Flux-cored solder spits when its flux boils inside the wire. In our soldering robot this wheel opens the wire on its way to the iron, cutting about 40% into its diameter.

z = 0 is the wire's plane. Opposite runs a grooved wheel, 14.6 mm across, whose V groove is 1.4 mm wide and 0.4 mm deep. The axes stand 15 mm apart for 0.9 mm wire, and can be set from 14.8 to 15.6 mm for wire of 0.6 to 1.8 mm. The wheel turns on a fixed shoulder screw, 4.96 mm in diameter, whose shoulder runs from z −11.5 to 4.5. A gear, bore 9 mm and 3 mm wide, is pressed on from the positive side and starts at z 1.2; it drives the wheel with up to 0.45 N·m at about 65 rpm. The yearly number is 120.

The depth of cut fixes the diameter. Wire of 0.9 mm stands 0.97 mm above the bottom of the groove, which lies 6.9 mm from its own axis. With the axes 15 mm apart, an edge of 7.5 mm radius comes within 0.6 mm of that bottom and cuts 0.37 mm, about 40%.

The edge is a symmetrical V, 1.2 mm wide at its foot and 1 mm high, about 62° in all, so it is not fragile. It has to stay sharp, and the bore runs straight on the screw. So I turn the wheel from 420 stainless, harden it, then grind hub and bore.

The bore is 5 mm, 0.04 mm larger than the shoulder. The body is 15.9 mm long on a 16 mm shoulder, so the screw can be tightened fully while the wheel stays free. The hub is 9.03 mm, a press fit for the gear.

The part in CadQuery (millimetres):

```python
"""Piercing wheel."""

import cadquery as cq

LEAD_IN = 0.4
FEEDER_FLOOR = 9
WHEEL_ARM_Y = (4.5, FEEDER_FLOOR)
GEAR_Y = (1.2, 4.2)
WHEEL_D = 13
WHEEL_BORE = 5
WHEEL_HUB = 9
WHEEL_PRESS = 0.03
WHEEL_ROOT = 0.5
WHEEL_PIN_L = 16
WHEEL_Y = (WHEEL_ARM_Y[0] - WHEEL_PIN_L + 0.05, WHEEL_ARM_Y[0] - 0.05)
EDGE_D = 15
EDGE_HALF = 0.6


def wheel():
    """z = 0 is the wire's plane; the hub, which takes the gear, points to the back."""
    (front, end), hub = WHEEL_Y, WHEEL_HUB + WHEEL_PRESS
    return (
        cq.Workplane("XZ")
        .moveTo(WHEEL_BORE / 2, front)
        .lineTo(WHEEL_D / 2, front)
        .lineTo(WHEEL_D / 2, -EDGE_HALF)
        .lineTo(EDGE_D / 2, 0)  # the edge scores the wire down to its flux
        .lineTo(WHEEL_D / 2, EDGE_HALF)
        .lineTo(WHEEL_D / 2, GEAR_Y[0])
        .lineTo(hub / 2 + WHEEL_ROOT, GEAR_Y[0])
        .tangentArcPoint((-WHEEL_ROOT, WHEEL_ROOT))
        .lineTo(hub / 2, end - LEAD_IN)
        .lineTo(hub / 2 - LEAD_IN, end)
        .lineTo(WHEEL_BORE / 2, end)
        .close()
        .revolve(360, (0, 0), (0, 1))
    )


result = wheel()
```
